Four of these hold a bare SSD level with its socket, above a circuit board. Heights are in mm from the board's component side.

- The drive's card is 1.57 ±0.13 thick and enters a slot 1.8 high, centred at 4.05. The thickest card must sit in the middle.
- An M2 x 4 screw clamps the card down, tightened to 0.2 Nm, and is undone at each change of drive.
- The board is 1.57 thick, with a plated 2.85 hole in a copper ring of 4.5. A cut-out's edge passes 2.75 from the hole's centre.
- Up to 2.67 is free behind the board.
- The board's other parts are machine-placed from above and reflow soldered in one pass; this part should need no further step.
- Need: 40,000 a year.

Height comes first: 4.05 - 1.70 / 2 = 3.2 puts the thickest card in the middle of the slot. Free-cutting brass suits turning at 40,000 a year, with foot and top cut in one chucking so that the height holds. Tin over nickel lets it solder with everything else.

A 2.7 spigot fits the hole with 0.075 a side for solder. The screw's torque shears that joint by 200 / (π x 2.7 x 1.57 x 1.35) = 11 MPa, against about 30 for solder. The spigot is 1.8 long, so it shows 0.23 behind the board for inspection. A foot of 4 leaves 0.25 of the copper ring all round for a fillet.

The body is 3.5 across, 0.75 of wall outside the M2 thread. The thread runs 3.2 deep; the screw enters 2.56 at most. The bore is blind, with 0.7 of metal under its point, which keeps solder out and lets a vacuum nozzle lift the part.

The model, in FreeCAD:

```python
"""Standoff."""

import FreeCAD as App
import Part
from FreeCAD import Vector

DRIVE_T_MAX = 1.7  # its card is 1.57 +-0.13
SEAT_HOLE = 2.85  # plated, and close round the spigot so that solder fills it
SLOT_Z = 4.05
STANDOFF_D, STANDOFF_FOOT_D, STANDOFF_CHAMFER, MOUTH_D = 3.5, 4, 0.15, 2.3  # a solder fillet widens the foot to its ring of 4.5
STANDOFF_H, STANDOFF_FOOT_H = SLOT_Z - DRIVE_T_MAX / 2, 0.5  # centres the thickest drive in the slot
STANDOFF_THREAD, STANDOFF_PITCH, THREAD_L = 2, 0.4, 3.2  # for the drive's four M2x4 screws, which are packed loose
CORE_D, CORE_L, DRILL_POINT = STANDOFF_THREAD - STANDOFF_PITCH, THREAD_L + 1.5 * STANDOFF_PITCH, 0.5
SPIGOT_D, SPIGOT_L = SEAT_HOLE - 0.15, 1.8  # it stands out of the solder side

core = Part.makeCylinder(CORE_D / 2, CORE_L, Vector(0, 0, STANDOFF_H - CORE_L)).fuse(
    Part.makeCone(0, CORE_D / 2, DRILL_POINT, Vector(0, 0, STANDOFF_H - CORE_L - DRILL_POINT))
)

standoff = Part.makeCylinder(STANDOFF_D / 2, STANDOFF_H).multiFuse([
    Part.makeCylinder(STANDOFF_FOOT_D / 2, STANDOFF_FOOT_H),
    Part.makeCylinder(SPIGOT_D / 2, SPIGOT_L, Vector(0, 0, -SPIGOT_L)),
]).removeSplitter()
faces = sorted(standoff.Faces, key=lambda face: face.CenterOfMass.z)
standoff = standoff.makeChamfer(STANDOFF_CHAMFER, faces[0].Edges + faces[-1].Edges)

mouth_h = (MOUTH_D - STANDOFF_THREAD) / 2
thread = Part.makeCylinder(STANDOFF_THREAD / 2, THREAD_L, Vector(0, 0, STANDOFF_H - THREAD_L))
mouth = Part.makeCone(STANDOFF_THREAD / 2, MOUTH_D / 2, mouth_h, Vector(0, 0, STANDOFF_H - mouth_h))
standoff = standoff.cut(thread).cut(mouth).cut(core).removeSplitter()

result = standoff
Part.show(result)
```
